We need two tracks for a 520 g indoor rover. They must grip smooth floors and thin rugs and stay on their wheels while it turns on the spot.

Datum: the floor, directly below the sprocket's axis. The sprocket is 35.5 mm up, with a tread radius of 15.6 mm and 15 teeth, each 1.9 mm high, 2.8 mm wide and 2.4 mm thick at the tread. The idler is 140.5 mm ahead and 36.2 mm up, radius 16.9 mm. Three road wheels of 11.5 mm radius stand 40.5, 70.5 and 100.5 mm ahead, 14.3 mm up. All treads are 7 mm wide, on rims 11.6 mm wide that lie 1.6 mm lower.

The idler can move 0.3 mm back for fitting and 1.3 mm forward. A jam pulls the track with 17 N; normal driving stays below 3 N. Keep within 12 mm either side of the wheels' middle plane.

An endless band has no joints to fit or lose, so I cast each track whole in two-part polyurethane rubber. A former shapes the inside and the windows, and two rings of soft silicone that part in the middle plane shape the outside. Stiff rings would lock: the pads stand 0.4 mm above the band and have recesses 0.3 mm deep, and the four longer blocks have grooves 0.6 mm deep. Soft ones stretch and peel off. The finished loop stretches off the former.

The road wheels leave 14.3 - 11.5 = 2.8 mm to the floor: a 1.2 mm band and 1.6 mm cleats. The loop round the wheels is about 394 mm, which makes 58 pitches of 6.8 mm to suit the 15 teeth. Windows of 3 x 3.6 mm take a tooth with play on all sides.

Lugs 1.4 mm high run beside the tread, 8 mm apart inside, and keep the track on in a turn. They clear the lower rim by 0.2 mm.

The band is weakest across a window: 17 / (8.4 x 1.2) = 1.7 MPa in a jam, and 0.3 MPa in driving. Thin edge pads widen the track to 18 mm. Four of the cleats are longer blocks.

The model, in build123d:

```python
"""Track. x runs to the rear, y up from the floor, and z across from the wheels' middle plane. The origin is on the floor, 153 mm ahead of the sprocket's axis."""

import math
from build123d import *

TRACK_W = 18
LINKS, LINK_PITCH, SPLICES = 58, 6.8, (12, 20, 30, 40)
TRACK_WEB, WEB_W = 1.2, 12
CLEAT_H, CLEAT_W, CLEAT_FOOT, CLEAT_TOP = 1.6, 14, 3, 2.3
PAD_L, PAD_T, PAD_H, PAD_SHIFT, PAD_RIM, PAD_RECESS = 5.6, 1, 1.6, 0.2, 0.6, 0.3  # a thin lip, a fifth of a link beside its cleat
LUG_L, LUG_W, LUG_H, LUG_GAP = 4.2, 1.7, 1.4, 8
WINDOW_L, WINDOW_W = 3, 3.6
SPLICE_L, STUD_T, STUD_W, SEAM = 4.4, 1.6, 8.8, 0.6
ROAD_R, IDLER_R, SPROCKET_R = 11.5, 16.9, 15.6  # over the treads
ROAD_X = 52.5, 82.5, 112.5
ROAD_Z = ROAD_R + TRACK_WEB + CLEAT_H
IDLER_X, IDLER_Z = 12.5, 36.2
DRIVE_X, DRIVE_Z = 153, 35.5


def polar(radius, angle):
    return radius * math.cos(angle), radius * math.sin(angle)


def block(x0, x1, y0, y1, z0, z1, mode=Mode.ADD):
    """A box between two corners, in the part that is being built."""
    with Locations(((x0 + x1) / 2, (y0 + y1) / 2, (z0 + z1) / 2)):
        Box(abs(x1 - x0), abs(y1 - y0), abs(z1 - z0), mode=mode)


def outline(points, plane=Plane.XY):
    with BuildSketch(plane) as sketch:
        with BuildLine():
            Polyline(*points, close=True)
        make_face()
    return sketch.sketch


def track_arcs():
    """For each wheel that bends the track: its centre, its radius and the angles between which the track lies on it."""
    wheels = [(DRIVE_X, DRIVE_Z, SPROCKET_R), (IDLER_X, IDLER_Z, IDLER_R), (ROAD_X[0], ROAD_Z, ROAD_R), (ROAD_X[-1], ROAD_Z, ROAD_R)]
    leaves = [math.atan2(z1 - z0, x1 - x0) - math.acos((r0 - r1) / math.hypot(x1 - x0, z1 - z0)) for (x0, z0, r0), (x1, z1, r1) in zip(wheels, wheels[1:] + wheels[:1])]
    return [(Vector(x, z), r, leaves[k - 1], leaves[k - 1] + (leaves[k] - leaves[k - 1]) % math.tau) for k, (x, z, r) in enumerate(wheels)]


def track_edges(height):
    """Arcs and straights of the loop at that height above the treads, from the sprocket over the top."""
    arcs = [[centre + Vector(polar(r + height, a)) for a in (a0, (a0 + a1) / 2, a1)] for centre, r, a0, a1 in track_arcs()]
    return [edge for arc, after in zip(arcs, arcs[1:] + arcs[:1]) for edge in (Edge.make_three_point_arc(*arc), Edge.make_line(arc[-1], after[0]))]


def track_places(links):
    """Places on the loop's inside, so many links from the cleat above the sprocket's rearmost tooth: x along the track, y outward."""
    edges = track_edges(TRACK_WEB / 2)
    length, start = sum(edge.length for edge in edges), -track_arcs()[0][2] % math.tau * (SPROCKET_R + TRACK_WEB / 2)
    places = []
    for link in links:
        run, k = (start + (link + 0.5) * length / LINKS) % length, 0
        while run > edges[k].length:
            run, k = run - edges[k].length, k + 1
        point, way = edges[k] @ (run / edges[k].length), edges[k] % (run / edges[k].length)
        places.append(Location(point, math.degrees(math.atan2(-way.Y, -way.X))) * Pos(0, -TRACK_WEB / 2))
    return places


def track_link(splice=False):
    """A cleat between two thin edge pads, each with a guide lug beside the tread. A pad's rim runs round a curved recess, and round a small pocket at the cleat's end."""
    half, edge, inner, under, top = PAD_L / 2, TRACK_W / 2, LUG_GAP / 2, PAD_H - PAD_T, TRACK_WEB + CLEAT_H
    middle, (foot, crown) = PAD_SHIFT * LINK_PITCH, (SPLICE_L, SPLICE_L) if splice else (CLEAT_FOOT, CLEAT_TOP)
    flank = middle - foot / 2
    with BuildPart() as link:
        block(-half, half, under, PAD_H, inner, edge)
        block(-LUG_L / 2, LUG_L / 2, -LUG_H, under, inner, inner + LUG_W)
        with BuildSketch(Plane.XZ.offset(-PAD_H)):
            with BuildLine():
                rim = Polyline((flank, CLEAT_W / 2), (flank, edge - PAD_RIM), (PAD_RIM - half, edge - PAD_RIM), (PAD_RIM - half, inner + PAD_RIM))
                TangentArc(rim @ 0, rim @ 1, tangent=(0, -1))
            make_face()
            with Locations(((flank + half) / 2, (CLEAT_W / 2 + edge) / 2)):
                Rectangle(half - flank - 2 * PAD_RIM, edge - CLEAT_W / 2 - 2 * PAD_RIM)
        extrude(amount=PAD_RECESS, mode=Mode.SUBTRACT)
        extrude(outline([(middle - foot / 2, under), (middle + foot / 2, under), (middle + crown / 2, top), (middle - crown / 2, top)]), CLEAT_W / 2)
        if splice:  # a shallow groove in the block's top; the band beneath has no joint
            block(middle - STUD_T / 2 - SEAM, middle + STUD_T / 2 + SEAM, top - SEAM, top, 0, STUD_W / 2 + SEAM, Mode.SUBTRACT)
            block(middle - STUD_T / 2, middle + STUD_T / 2, top - SEAM, top, 0, STUD_W / 2)
        mirror(about=Plane.XY)
    return link.part


web, plain, splice = Face(Wire(track_edges(TRACK_WEB)), [Wire(track_edges(0))]), track_link(), track_link(splice=True)
with BuildPart() as track:
    extrude(web, WEB_W / 2, both=True)
    with Locations(*track_places([k + 0.5 for k in range(LINKS)])):  # windows for the sprocket's teeth
        Box(WINDOW_L, 4 * TRACK_WEB, WINDOW_W, mode=Mode.SUBTRACT)
    add([place * (splice if k in SPLICES else plain) for k, place in enumerate(track_places([k + PAD_SHIFT for k in range(LINKS)]))])

result = track.part
```
